Sixty furnaces a year need a removable roof that closes a casing 1000 wide and 910 deep, carries a fan bridge of about 30 kg on two cross beams, and holds up 25 kg of insulation. With the fan's axis as datum, the casing reaches 410 mm forward and 500 back; M5 threads lie 478 mm to each side, at 310 and 160 forward and 160 and 400 back, and 30 mm lifting bosses stand on the same lines at 388 forward and 465 back. The insulation hangs on twelve flat studs, 10 x 3 mm with heads 20 wide, at 125 and 300 mm to each side in rows 220 forward, 40 back and 300 back, while a 90 mm insulating plug round the shaft goes in from above under a 124 mm ring with three M4 screws on a 108 mm circle.

Everything on this roof can hang from or stand on one flat sheet, so it is laser-cut from 2 mm S235 with no folds. The two bridge beams are welded across it and give the stiffness. The insulation adds only about 250 N / 12 = 21 N at each stud.

The studs hang in slots of 10.4 x 3.4 mm. Their 20 mm heads rest on almost 5 mm of sheet at each end, so they need no thread that could seize.

The sheet measures 980 x 855 mm. Its front edge stops 8 mm behind the front lifting bosses, and notches of 35 x 48 mm leave the same gap at the rear ones, so the roof lifts off with the bosses in place.

The 91 mm centre hole passes the shaft plug with 0.5 mm all round. Three 5.4 mm holes take clinch nuts for the ring, since 2 mm of sheet holds under three turns of M4. The eight edge holes are 6.6 mm, to take up the scatter of a welded casing.

The model, in CadQuery:

```python
"""Roof sheet. The origin is on the fan's axis."""

import cadquery as cq

SIDES = (-1, 1)
CLEAR = {4: 4.5, 5: 5.5, 6: 6.6, 10: 11, 12: 13}  # clearance holes by thread
SHEET = 2
EYE_X = 478
ROOF_W, ROOF_Y0, ROOF_Y1 = 980, 45, 900
ROOF_NOTCH, ROOF_NOTCH_R = (35, 48), 10  # round the rear eyes
ROOF_SCREW_YS = (100, 250, 570, 810)
STUDS = [(x, y) for x in (-300, -125, 125, 300) for y in (190, 450, 710)]
STUD_W = 10
STUD_T = 3
STUD_PLAY = 0.4
FAN_Y = 410
PLUG_DS = (70, 90)  # in the lower and the upper roof board
PLUG_PLAY = 0.5
RETAINER_SCREWS = 108
CLINCH_HOLE = {4: 5.4, 5: 6.4}  # in the sheet

roof = (
    cq.Workplane("XY")
    .moveTo(0, (ROOF_Y0 + ROOF_Y1) / 2 - FAN_Y)
    .rect(ROOF_W, ROOF_Y1 - ROOF_Y0)
    .extrude(SHEET)
    .faces(">Z")
    .workplane(origin=(0, 0, 0))
    .pushPoints([(side * ROOF_W / 2, ROOF_Y1 - FAN_Y) for side in SIDES])
    .rect(2 * ROOF_NOTCH[0], 2 * ROOF_NOTCH[1])
    .cutThruAll()
)

# the inner corners of the notches
roof = roof.edges("|Z").edges("not (<X or >X or >Y)").fillet(ROOF_NOTCH_R)

roof = (
    roof.faces(">Z")
    .workplane(origin=(0, 0, 0))
    .pushPoints([(x, y - FAN_Y) for x, y in STUDS])
    .rect(STUD_W + STUD_PLAY, STUD_T + STUD_PLAY)
    .cutThruAll()
    .pushPoints([(0, 0)])
    .hole(PLUG_DS[1] + 2 * PLUG_PLAY)
    .polarArray(RETAINER_SCREWS / 2, 0, 360, 3)
    .hole(CLINCH_HOLE[4])
    .pushPoints([(side * EYE_X, y - FAN_Y) for side in SIDES for y in ROOF_SCREW_YS])
    .hole(CLEAR[6])
)

result = roof
```
